A check valve locks air into a clamping cylinder. To unclamp, release air must push the valve open, and this small piston does the pushing. It slides in a 10 mm bore, 8 mm deep, with the air entering through the floor.

From that floor, the valve poppet's flat tip is 13.5 mm away when shut, and it must be lifted 1.5 mm. The tip sits in a 5.5 mm port whose inlet face is at 13 mm; the cylinder's air escapes through this port past your part, by way of passages 4.5 mm wide. The valve has to open with 3 bar of release air against 7 bar on the port. Release air can reach 7 bar. It carries oil mist, and must not leak past. We build 40 valves a year.

First the force: 7 bar on the 5.5 mm port is 16.6 N, while 3 bar on a 10 mm piston gives 23.6 N. The 7 N left over is for the spring and seal friction.

The piston is turned from brass and parted off in one holding. Its head is 9.96 mm in diameter and 7 mm long, with an O-ring groove centred 3 mm from the floor. After the full 2 mm of travel the groove ends at 6 mm, still inside the bore.

A 2.5 mm pin reaches 13 mm from the floor, which leaves 0.5 mm of free play so that the poppet can always shut. In the port it leaves 18.8 mm² for the escaping air, more than a 4.5 mm passage has. At 7 bar the pin carries 55 N, or 11 MPa. A 0.5 mm radius eases its root.

CAD program (FreeCAD, mm):

```python
"""Pilot piston. z = 0 on the floor of its bore."""

import FreeCAD as App
import Part
from FreeCAD import Vector

EDGE = 0.5  # broken edge
ROOT_R = 0.5  # radius at the pin's root
SLIP = 0.04  # play of spigots and sliding fits, off the shaft
PILOT_ORING = (7.5, 1.5)
GLAND_DEEP = {5.3: 4.55, 2.65: 2.1, 2: 1.6, 1.8: 1.4, 1.5: 1.15}
GLAND_WIDE = {5.3: 6.2, 2.65: 3.6, 2: 2.8, 1.8: 2.5, 1.5: 2}
VALVE_SEAT_Z = -4.5
VALVE_SEAT_T = 1.5
POPPET_TIP = 1
PILOT_BORE, PILOT_FLOOR_Z, PILOT_PISTON_L, PILOT_SEAL_Z, PILOT_PIN_D, PILOT_LASH = 10, -17.5, 7, 3, 2.5, 0.5  # 3 bar on it open the valve against 7
POPPET_Z = VALVE_SEAT_Z + VALVE_SEAT_T


def half_section(*corners):
    """Half the section of a turned piece. A corner is (diameter, z); a third value chamfers it or, if negative, rounds it.

    Chamfered and rounded corners are square."""
    points = [Vector(d / 2, 0, z) for d, z, *_ in corners]
    ends = []
    for i, (point, corner) in enumerate(zip(points, corners)):
        size = abs(corner[2]) if len(corner) == 3 else 0
        start = point + (points[i - 1] - point).normalize() * size
        end = point + (points[(i + 1) % len(points)] - point).normalize() * size
        ends.append((start, end))
    edges = []
    for i, (point, corner) in enumerate(zip(points, corners)):
        start, end = ends[i]
        edges.append(Part.LineSegment(ends[i - 1][1], start).toShape())
        if len(corner) == 3 and corner[2] > 0:
            edges.append(Part.LineSegment(start, end).toShape())
        elif len(corner) == 3:
            center = start + end - point
            middle = center + (point - center).normalize() * -corner[2]
            edges.append(Part.Arc(start, middle, end).toShape())
    return Part.Face(Part.Wire(edges))


def groove(d, z, width, root):
    """Corners of a groove in the diameter d, in rising z."""
    return (d, z - width / 2), (root, z - width / 2), (root, z + width / 2), (d, z + width / 2)


def oring_groove(d, z, ring):
    return groove(d, z, GLAND_WIDE[ring[1]], d - 2 * GLAND_DEEP[ring[1]])


rim, tip = PILOT_BORE - SLIP, POPPET_Z - POPPET_TIP - PILOT_LASH - PILOT_FLOOR_Z
piston = half_section(
    (0, 0), (rim, 0), *oring_groove(rim, PILOT_SEAL_Z, PILOT_ORING), (rim, PILOT_PISTON_L, EDGE),
    (PILOT_PIN_D, PILOT_PISTON_L, -ROOT_R), (PILOT_PIN_D, tip), (0, tip)
).revolve(Vector(0, 0, 0), Vector(0, 0, 1), 360)

result = piston
Part.show(result)
```
